Inside a humanoid's upper arm, one piece must join the gear that twists the arm to the side plate that carries the elbow, and each of the two drives can give 54 N m. The datum is the twist axis and the face on which the gear sits: the gear needs a 44 mm H7 bore, six M3 threads and two 3.4 mm holes on a 54 mm circle, and its motor, 38 mm across, hangs 68 mm down through the bore; the side plate lies 26 mm from the axis, with holes for M4 screws 28 mm to each side at 13 and 29 mm down and for 4 mm dowels at 21. The arm's two half shells are screwed on with M3, 35 mm from the axis at front and rear, 12 mm to each side of the middle and 4 mm down. Three 4 mm cables run down inside the shells, past the rear corner away from the side plate. Needed: two a year, for dry rooms.

Two faces at right angles carry the load, and a bolted angle between them would add a joint just where both torques pass. So the piece is milled from one block of 6061: an 8 mm plate under the gear, with two lugs that run 26 mm down along the side plate.

The lugs are 14 wide and 10 thick, and stand 56 mm apart from middle to middle, so the motor passes between them with 7 mm to spare. The elbow's torque loads each dowel with 54 N m / 0.056 m = 960 N, which is 77 MPa of shear in a 4 mm pin. The twist pulls one lug outward and presses the other inward with the same force: 960 N × 13 mm on 14 × 10² / 6 mm³ gives 54 MPa at their roots.

Dowel holes are reamed together with the side plate, and the M4 threads use the lug's full thickness. The shells' screws go into the plate's edges, 7 mm deep. Both corners away from the side plate are rounded to 14 mm, so that the cables pass in either arm.

The model, in CadQuery:

```python
"""Arm bulkhead. The origin lies on the twist axis, 97 mm above the face on which the gear sits; z points up, and the side plate lies at y = -26."""

import cadquery as cq

PRESS = 0.02
LEAD = 0.5
DOWEL_D = 4
MOTOR_SPIGOT = 44
GEAR_PCD, STACK_M, STACK_CLEAR = 54, 3, 3.4
PLATE = 8
BULKHEAD_TOP, BULKHEAD_HALF, ARM_PLATE_Y, ARM_COVER_SCREW_Y = -97, 35, 26, 12
# two of these carry the arm's plate
LUG_X, LUG_W, LUG_T, LUG_LOW = 28, 14, 10, -131
LUG_SCREWS, LUG_DOWEL = (-110, -126), -118

BULKHEAD_MIDDLE = BULKHEAD_TOP - PLATE / 2
ARM_PLATE_SCREWS = [(s * LUG_X, z) for s in (-1, 1) for z in LUG_SCREWS]
ARM_PLATE_DOWELS = [(s * LUG_X, LUG_DOWEL) for s in (-1, 1)]

plate = (
    cq.Workplane("XY", origin=(0, -ARM_PLATE_Y, BULKHEAD_TOP - PLATE))
    .box(2 * BULKHEAD_HALF, ARM_PLATE_Y + BULKHEAD_HALF, PLATE, centered=(True, False, False))
    .edges("|Z and >Y")
    .fillet(14)
)

lugs = (
    cq.Workplane("XY", origin=(0, LUG_T / 2 - ARM_PLATE_Y, LUG_LOW))
    .pushPoints([(-LUG_X, 0), (LUG_X, 0)])
    .box(LUG_W, LUG_T, BULKHEAD_TOP - PLATE - LUG_LOW, centered=(True, True, False))
)
plate = plate.union(lugs)

# The pilot bore, a ring of tapped holes and two more screws that clock the gear
plate = (
    plate.copyWorkplane(cq.Workplane("XY", origin=(0, 0, BULKHEAD_TOP)))
    .pushPoints([(0, 0)])
    .cskHole(MOTOR_SPIGOT, MOTOR_SPIGOT + 2 * LEAD, 90, depth=PLATE)
    .polarArray(GEAR_PCD / 2, 0, 360, 6)
    .hole(STACK_M, PLATE)
    .polarArray(GEAR_PCD / 2, 30, 360, 2)
    .hole(STACK_CLEAR, PLATE)
)

# Tapped holes and dowel bores for the arm's plate
plate = (
    plate.copyWorkplane(cq.Workplane("XZ", origin=(0, -ARM_PLATE_Y, 0)))
    .pushPoints(ARM_PLATE_SCREWS)
    .hole(4, LUG_T)
    .pushPoints(ARM_PLATE_DOWELS)
    .cskHole(DOWEL_D - PRESS, DOWEL_D - PRESS + 2 * 0.3, 90, depth=LUG_T)
)

# Blind M3 holes for the arm's cover, drilled two pitches deeper
for s in (-1, 1):
    side = cq.Workplane("YZ", origin=(s * BULKHEAD_HALF, 0, BULKHEAD_MIDDLE)).pushPoints(
        [(-ARM_COVER_SCREW_Y, 0), (ARM_COVER_SCREW_Y, 0)]
    )
    plate = plate.cut(side.circle(3 / 2).extrude(-s * 7)).cut(side.circle(2.5 / 2).extrude(-s * 8))

result = plate
```
